- One row of white teeth for the lower jaw of a toy dinosaur, for children of three and over.
- Datum: the jaw's flat gum on its mid-plane; x forward, y sideways, z up from the gum.
- Gum: the row's middle line passes (2, ±13.6), (10, ±11.8), (19, ±9.6), (27, ±8) and (33.5, 0) mm.
- Tongue, inside the row: half width 9.4 mm at x = 10 and 7.2 mm at x = 19; its tip is at x = 29.5.
- Jaw: two halves that close sideways, with 1.5 mm walls. A slot at x = 32.5, 2.2 mm long and 4.2 mm wide, lies across their joint.
- Fingers will pull at the teeth, most of all in front.
- The jaw is blue and nothing is painted. 100,000 rows a year.

Single teeth would mean 18 small things to place and lose, so they share one strip. It is injection moulded in white PVC, which gives the contrast without paint.

The strip is 1 mm thick and 3.5 mm wide, which keeps it clear of the tongue. The teeth are 3.2 mm across at the root and grow towards the front, to 5.2 mm. Each ends in a blunt 0.8 mm flat instead of a point.

Glue alone would peel when a finger pulls at the front. A hook there, 4 mm wide, passes through the slot and reaches 1.7 mm back under the wall. It could not be pushed in from above, but the jaw's halves close round it. Steel that reaches down past the strip's inner edge forms the upper face of the hook, which catches under the wall, so the mould needs no slide.

The model, in build123d:

```python
"""Lower teeth."""

import math
from build123d import *

JAW_WALL = 1.5
LOWER_TEETH = dict(line=[(2, 13.6), (10, 11.8), (19, 9.6), (27, 8), (32, 5), (33.5, 0)], count=18, high=5.2, hook=32.5)
TOOTH_D = 3.3
TOOTH_STRIP = 1.0
HOOK_W = 4
HOOK_T = 2


def tooth_row(line, count, high, hook, wall):
    """Teeth point to +z from a horseshoe, whose hook lies between the halves."""
    path = Edge.make_spline([(x, -y, 0) for x, y in line] + [(x, y, 0) for x, y in line[-2::-1]])
    beside = lambda t, away: path.position_at(t) + path.tangent_at(t).cross(Vector(0, 0, 1)) * away
    outer, inner = (Edge.make_spline([beside(k / 24, way * (TOOTH_D / 2 + 0.1)) for k in range(25)]) for way in (1, -1))
    with BuildPart() as row:
        add(Solid.extrude(Face(Wire([outer, inner, Edge.make_line(outer @ 0, inner @ 0), Edge.make_line(outer @ 1, inner @ 1)])), (0, 0, TOOTH_STRIP)))
        for k in range(count):
            t = (k + 0.5) / count
            size = high * (0.7 + 0.3 * math.sin(math.pi * t))
            flank = Edge.make_three_point_arc((TOOTH_D / 2 - 0.05, 0, TOOTH_STRIP), (TOOTH_D * 0.39, 0, TOOTH_STRIP + size * 0.5), (0.4, 0, TOOTH_STRIP + size))
            ends = [flank @ 1, (0, 0, TOOTH_STRIP + size), (0, 0, TOOTH_STRIP), flank @ 0]
            add(Pos(path.position_at(t)) * Solid.revolve(Face(Wire([flank, *(Edge.make_line(a, b) for a, b in zip(ends, ends[1:]))])), 360, Axis.Z))
        with BuildSketch(Plane.XZ), Locations((hook, 0)):
            Polygon((HOOK_T / 2, 0.5), (-HOOK_T / 2, 0.5), (-HOOK_T / 2, -wall - 0.05), (-HOOK_T * 1.4, -wall - 0.05), (-HOOK_T * 1.4, -wall - 1.2), (HOOK_T / 2, -wall - 1.2), align=None)
        extrude(amount=HOOK_W / 2, both=True)
    return row.part


result = tooth_row(**LOWER_TEETH, wall=JAW_WALL)
```
